- Front end of a small stepper motor. It centres the rotor, takes forward thrust and is the mounting face.
- Datum: the stator's front face on the axis, z forward.
- Stator: 28 square, bore 16 H6. Four M2.5 tie screws on a 23 square stand 3.3 out of it.
- Bearing: outside 13, from z = -0.85 to 4.15. Only its outer ring, outside 11.2 diameter, may be touched; the shields lie 0.15 lower.
- Shaft: 6 mm, passes through.
- Coil ends stand 2.8 high between 9 and 12.3 from the axis, in an octagon: 12.3 is to its flats, four of them parallel to the stator's sides, and its corners reach 13.3. Two posts 4.4 high stand in corners.
- Mounting face at z = 7.2: NEMA 11, pilot 22 x 2 for an H7 bore, four M2.5 on the same 23 square. Screws enter by 3.0.
- Air gap round the rotor: 0.06 mm. The rotor's front end is at z = -2.05.
- Thrust: 82.5 N plus 20 N preload, forward.
- -20 to 50 °C around the motor; 2,000 a year.

With 0.06 mm of air gap, every error between stator bore and bearing counts. The cap therefore has a register of 16 js6, 1.5 long, that enters the stator's bore, and it is turned in one chucking with the 13 mm bearing seat.

Pilot and faces are machined too; the rest needs no such care. Thin walls around an octagonal room, with a boss in the middle, are slow to mill, so at 2,000 a year I die cast the cap in A380. Walls are 1.3 at the rim and the floor 1.4, with 1 degree of draft outside and 2.5 in the room. The room is 5.8 deep and clears coils and posts.

The boss's face is set back 0.2, so that only the rim seats on the stator. The seat's floor has an 11 mm hole, which leaves a 1 mm land under the bearing's outer ring for the thrust.

Tie and mounting screws share four threads tapped through the 7.2 mm corners: 3.3 from behind, 3.0 from the front, and 0.9 between their tips.

CAD program (build123d, mm):

```python
"""Front cap. NEMA 11 face: pilot 22 x 2, four M2.5 on a square of 23, tapped through for the tie screws too."""

import math
from build123d import *

MOUTH = 0.15  # chamfer at the mouth of a plain hole, unless another is given
LEAD_IN = 0.3  # chamfer on seat, register and pilot
EDGE = 0.2  # broken outer edges
WIDTH = 28
JOURNAL_D = 4  # ground to h5: bearings and rotor are pushed on by hand and clamped by a nut
CORNER_R = 2.5
BOLT_SQUARE = 23
PILOT_H = 2
BOLT_HOLES = [(x * BOLT_SQUARE / 2, y * BOLT_SQUARE / 2) for x, y in ((1, 1), (-1, 1), (-1, -1), (1, -1))]
SHEET = 0.35
STATOR_SHEETS = 50
STACK_L = SHEET * STATOR_SHEETS
FRONT_CAP_L = 7.2
STACK_FRONT, STACK_REAR = -FRONT_CAP_L, -FRONT_CAP_L - STACK_L
STACK_MID = (STACK_FRONT + STACK_REAR) / 2
POLES = 8
BORE_D = 16
SLEEVE_L = 15.8
MOTOR_BEARING = (JOURNAL_D, 6.9, 13, 5)
FRONT_BEARING_Y = STACK_MID + SLEEVE_L / 2  # the bearing's face toward the rotor; this, SHOULDER_Y and the STACK_ places count from the mounting face
SHOULDER_Y = FRONT_BEARING_Y + MOTOR_BEARING[3]
CAP_DRAFT, CORE_DRAFT = 1, 2.5
CAP_ROOM, CAP_ROOM_R, CAP_FILLET = 12.7, 1.5, 0.5
FRONT_ROOM_L = 5.8
BOSS_D, BOSS_SETBACK = 16.6, 0.2
REGISTER_D, REGISTER_H = BORE_D, 1.5  # js6 in the honed H6 bore, and turned in one chucking with the bearing's seat
CAP_PILOT_D = 21.98
CAP_HOLE = 11
CAP_SEAT_D = MOTOR_BEARING[2]
FRONT_SEAT_L = SHOULDER_Y - STACK_FRONT
UP = (Align.CENTER, Align.CENTER, Align.MIN)


def turned(*profile):
    """A solid of revolution about z through (r, z) corners."""
    with BuildPart() as solid:
        with BuildSketch(Plane.XZ):
            with BuildLine():
                Polyline(*profile, close=True)
            make_face()
        revolve(axis=Axis.Z)
    return solid.part


def plain_hole(d, depth, mouth=MOUTH):
    return turned((0, 0), (d / 2 + mouth, 0), (d / 2, -mouth), (d / 2, -depth), (0, -depth))


def facing(origin, normal):
    """A place on a face, with z along its outward normal."""
    return Plane(origin=origin, z_dir=normal).location


def cap_shell(length, room, stock=0):
    """A cap as cast, without its holes: z = 0 lies on the stack, the floor is at the top. stock lengthens the rim."""
    grow = stock * math.tan(math.radians(CAP_DRAFT))
    flare = stock * math.tan(math.radians(CORE_DRAFT))
    with BuildPart() as hollow:
        with BuildSketch(Plane.XY.offset(-stock)) as octagon:
            RegularPolygon(CAP_ROOM + flare, POLES, major_radius=False, rotation=180 / POLES)
            fillet(octagon.vertices(), CAP_ROOM_R + flare)
            Circle(BOSS_D / 2 - flare, mode=Mode.SUBTRACT)
        extrude(amount=room + stock)
        draft(hollow.faces().filter_by(Plane.XY, reverse=True), Plane.XY.offset(-stock), CORE_DRAFT)
        fillet(hollow.edges().group_by(Axis.Z)[-1], CAP_FILLET)
    with BuildPart() as shell:
        with BuildSketch(Plane.XY.offset(-stock)):
            RectangleRounded(WIDTH + 2 * grow, WIDTH + 2 * grow, CORNER_R + grow)
        extrude(amount=length + stock)
        draft(shell.faces().filter_by(Plane.XY, reverse=True), Plane.XY.offset(-stock), CAP_DRAFT)
        add(hollow.part, mode=Mode.SUBTRACT)
    return shell.part


def register():
    """The end of the bearing boss that stands into the stator's bore."""
    r = REGISTER_D / 2
    return turned((0, BOSS_SETBACK), (r, BOSS_SETBACK), (r, LEAD_IN - REGISTER_H), (r - LEAD_IN, -REGISTER_H), (0, -REGISTER_H))


def front_shell(stock=0):
    with BuildPart() as shell:
        add(cap_shell(FRONT_CAP_L, FRONT_ROOM_L, stock))
        chamfer(shell.edges().group_by(Axis.Z)[-1], EDGE)
    return shell.part


r, top = CAP_PILOT_D / 2, FRONT_CAP_L + PILOT_H
with BuildPart() as cap:
    add(front_shell())
    Cylinder(BOSS_D / 2 + 1, BOSS_SETBACK, align=UP, mode=Mode.SUBTRACT)
    add(register())
    add(turned((0, FRONT_CAP_L), (r, FRONT_CAP_L), (r, top - LEAD_IN), (r - LEAD_IN, top), (0, top)))
    with Locations(facing((0, 0, -REGISTER_H), (0, 0, -1))):
        add(plain_hole(CAP_SEAT_D, FRONT_SEAT_L + REGISTER_H, LEAD_IN), mode=Mode.SUBTRACT)
    Hole(CAP_HOLE / 2)
    with Locations(*BOLT_HOLES):
        Hole(2.5 / 2)

result = cap.part
```
